- Upper deck in a robot's outer arm: holds the ball screw nut in line with a second nut below, and the lift motor.
- Datum: screw axis; x forward; z from the top face.
- Nut, from below: flange 86, end 52 passing up, six M5 on a 75 circle, first at 30°.
- Four posts below, 22 across: pilots 16 × 4 and M8 bolts at (−39, ±45) and (−233, ±48).
- Lift motor, 60 square, hangs at x = −170.4 ± 3. Its carrier takes M5 at (−196.4 and −144.4, ±41.5); an adjusting screw pushes on an edge at x = −216.4, z = −6.
- Another motor's end, 52 across, comes up at x = −96.6 ± 3.
- A driver passes at (−122.6 and −70.6, ±41.5) and (−48.6, −22).
- A panel's foot: M5 at (−251, ±48).
- Thrust: 1,600 N peak.
- 400 a year, indoors.

This is a flat plate with many holes and a few accurate seats, so the outline, the window and the holes of 9 and more are laser cut in 12 mm 6061-T6. The M5 holes are too narrow for a laser in this thickness and are drilled: six at 5.5, and six at 4.2 for the threads, which the model draws at 5. Only the seats are milled, and with them the skin round each post's seat is skimmed, 24 across, since the post's shoulder bears there. All of them lie on the underside, so one clamping keeps the nut true to the posts.

The nut's flange sits in a register 2 deep; the posts' pilots sit in seats 16 across and 5 deep, 1 more than the pilots, so the posts bear on their shoulders. Thrust goes from the nut mainly to the front posts, 60 from the axis.

Twelve of thickness gives the M5 screws 2.4 diameters of thread and leaves 10 over the nut.

One window, 144 × 66, takes both motors with their 3 of travel. Five 9 mm holes beside it pass the driver. A notch in the rear edge gives the adjusting screw its face. The nose is rounded to 46, which leaves a rim of 3 round the register.

The model, in CadQuery:

```python
"""Nut plate. Holds the ball screw nut from above, and the lift motor (J3) in its window; a driver reaches through it to tension the other motor's belt (J4).

Here the screw axis stands at x = 425, and z runs up from the underside, so that the top face is at z = 12.
"""

import math
import cadquery as cq

OUTER_LENGTH = 425
CLEAR = {3: 3.4, 4: 4.5, 5: 5.5, 6: 6.6, 8: 9, 14: 15.5}
LEAD_IN = 0.5
FRONT_POSTS, REAR_POSTS = [(386, side * 45) for side in (-1, 1)], [(192, side * 48) for side in (-1, 1)]
POST_PILOT = 16
POST_SEAT_DEPTH = 5
POST_BOSS = 22
NUT_PLATE = 12
NUT_PLATE_NOSE = 46
NUT_REGISTER = 2
NUT_WAY = 56
WINDOW = (218, 362, 33, 5)
TOE_SCREWS = [(174, y) for _, y in REAR_POSTS]  # hold the user panel on the nut plate
NUT_FLANGE = 86
NUT_CIRCLE = 75
NUT_SCREWS = 6
BELT_PITCH = 5
MODULE = BELT_PITCH / math.pi
J3_DRIVE = dict(small=21, large=42, length=500, width=20)
J4_DRIVE = dict(small=28, large=60, length=420, width=25)
SLIDE_SCREWS = (52, 83)
JACK_FACE = 46
SEAT_BODY = (84, 98)
WEDGE_GAP = 6
WEDGE_Y = -22


def belt_centres(drive):
    """From the small pulley to the large one, on a belt of that pitch length."""
    run = (drive["length"] - BELT_PITCH * (drive["large"] + drive["small"]) / 2) / 4
    return run + math.sqrt(run**2 - (MODULE * (drive["large"] - drive["small"])) ** 2 / 8)


J3_MOTOR_X, J4_MOTOR_X = OUTER_LENGTH - belt_centres(J3_DRIVE), OUTER_LENGTH - belt_centres(J4_DRIVE)
WEDGE_SPOT = (J4_MOTOR_X + SEAT_BODY[0] / 2 + WEDGE_GAP, WEDGE_Y)


def polar(radius, degrees, x=0, y=0):
    return x + radius * math.cos(math.radians(degrees)), y + radius * math.sin(math.radians(degrees))


def corners(size, x=0, y=0):
    return [(x + u * size[0] / 2, y + v * size[1] / 2) for u in (-1, 1) for v in (-1, 1)]


def runs(circles):
    """The straight runs of a string laid anticlockwise round circles (x, y, radius); a negative radius is a hollow corner."""
    lines = []
    for (ax, ay, ar), (bx, by, br) in zip(circles, circles[1:] + circles[:1]):
        out = math.degrees(math.atan2(by - ay, bx - ax) - math.acos((ar - br) / math.hypot(bx - ax, by - ay)))
        lines.append((polar(ar, out, ax, ay), polar(br, out, bx, by)))
    return lines


def outline(circles):
    """The closed wire of that string."""
    lines = runs(circles)
    wire = cq.Workplane("XY").moveTo(*lines[0][0])
    for (_, b), (c, _) in zip(lines, lines[1:] + lines[:1]):
        wire = wire.lineTo(*b).tangentArcPoint(c, relative=False)
    return wire.close()


def seat(diameter, depth):
    """The cutter for a bore with a lead-in, up into the underside."""
    r = diameter / 2
    return (
        cq.Workplane("XZ")
        .polyline([(0, 0), (r + LEAD_IN, 0), (r, LEAD_IN), (r, depth), (0, depth)])
        .close()
        .revolve(360, (0, 0), (0, 1))
    )


POSTS, J4_SLIDE_SPOTS = REAR_POSTS + FRONT_POSTS, corners(SLIDE_SCREWS, J4_MOTOR_X)
NUT_PLATE_PLAN = [(J3_MOTOR_X - JACK_FACE - 10, -20, -10), (*TOE_SCREWS[0], POST_BOSS / 2), (*FRONT_POSTS[0], POST_BOSS / 2), (OUTER_LENGTH, 0, NUT_PLATE_NOSE)]
NUT_PLATE_PLAN += [(x, -y, r) for x, y, r in NUT_PLATE_PLAN[2::-1]]
DRIVER_WAYS, NUT_PLATE_THREADS = [*J4_SLIDE_SPOTS, WEDGE_SPOT], corners(SLIDE_SCREWS, J3_MOTOR_X) + TOE_SCREWS

x0, x1, half_width, radius = WINDOW
window = (
    cq.Workplane("XY")
    .box(x1 - x0, 2 * half_width, NUT_PLATE, centered=(False, True, False))
    .edges("|Z")
    .fillet(radius)
    .translate((x0, 0, 0))
)

plate = (
    outline(NUT_PLATE_PLAN)
    .extrude(NUT_PLATE)
    .cut(window)
    .faces(">Z")
    .workplane(origin=(0, 0, NUT_PLATE))
    .pushPoints(POSTS + DRIVER_WAYS)
    .hole(CLEAR[8])
    .pushPoints(NUT_PLATE_THREADS)
    .hole(5)
    .center(OUTER_LENGTH, 0)
    .hole(NUT_WAY)
    .polarArray(NUT_CIRCLE / 2, 180 / NUT_SCREWS, 360, NUT_SCREWS)
    .hole(CLEAR[5])
)

plate = plate.cut(seat(NUT_FLANGE, NUT_REGISTER).translate((OUTER_LENGTH, 0, 0)))
for x, y in POSTS:
    plate = plate.cut(seat(POST_PILOT, POST_SEAT_DEPTH).translate((x, y, 0)))

result = plate
```
